The hinge pin of a wheel carrier has an eccentric head. Turning the head lifts a drooping carrier. This part turns with the head and locks it at the chosen angle.

Datum: the head's axis, on the top face of the steel plate that holds the head.
- The head ends in a key that stands 7 mm above the plate: 22 mm round with two flats 18 mm apart, square to the eccentric's direction. A bolt with a 24 mm washer is screwed down on the key. The pin tilts slightly, so the key needs a little freedom.
- The plate has five M8 threads on a 31 mm radius, 54 degrees apart. At mid-setting the first lies 70 degrees anticlockwise of the eccentric's direction.
- Settings no coarser than 10 degrees, all round.
- A fixed rim surrounds it at 41.5 mm radius.
- Torque to hold: 5.4 kN on a 2 mm eccentric, about 11 Nm.
- Salt spray. 1,500 a year.

Ten-degree settings from one ring of holes would need 36 of them, which don't fit on a 31 mm radius. Two rings that disagree do it. Eight holes in the disc are 45 degrees apart and the plate's threads are 54, so the next pair comes into line after every 9 degrees. One M8 bolt then locks the disc; 11 Nm at 31 mm puts only about 0.35 kN on it.

The disc is 80 mm across, 1.5 mm clear of the rim. It is 6 mm thick, 1 mm less than the key's height, so the washer seats on the key, and the key stays free to tilt in the disc, which is bolted flat on the plate. The middle hole copies the key with 0.3 mm of play, and its flats carry the torque. The eight holes are 8.5 mm squares, the first at 70 degrees, so that mid-setting is a locked one.

It is a flat laser-cut piece of mild steel, tumbled and then zinc-plated, since powder would fill the small clearances.

The part in CadQuery (millimetres):

```python
"""Cam disc."""

import cadquery as cq

HEAVY = 6
ARM_SWEEP = 10
KEY_D = 22
KEY_FLATS = 18
DISC_D, DISC_RING, DISC_HOLE, LOCK_ANGLE = 80, 31, 8.5, 170

disc = (
    cq.Workplane("XY")
    .circle(DISC_D / 2)
    .polarArray(DISC_RING, LOCK_ANGLE - ARM_SWEEP - 90, 360, 8)
    .rect(DISC_HOLE, DISC_HOLE)
    .extrude(HEAVY)
)

key = (
    cq.Workplane("XY")
    .circle(KEY_D / 2 + 0.15)
    .extrude(HEAVY)
    .intersect(cq.Workplane("XY").rect(KEY_FLATS + 0.3, DISC_D).extrude(HEAVY))
)

result = disc.cut(key)
```
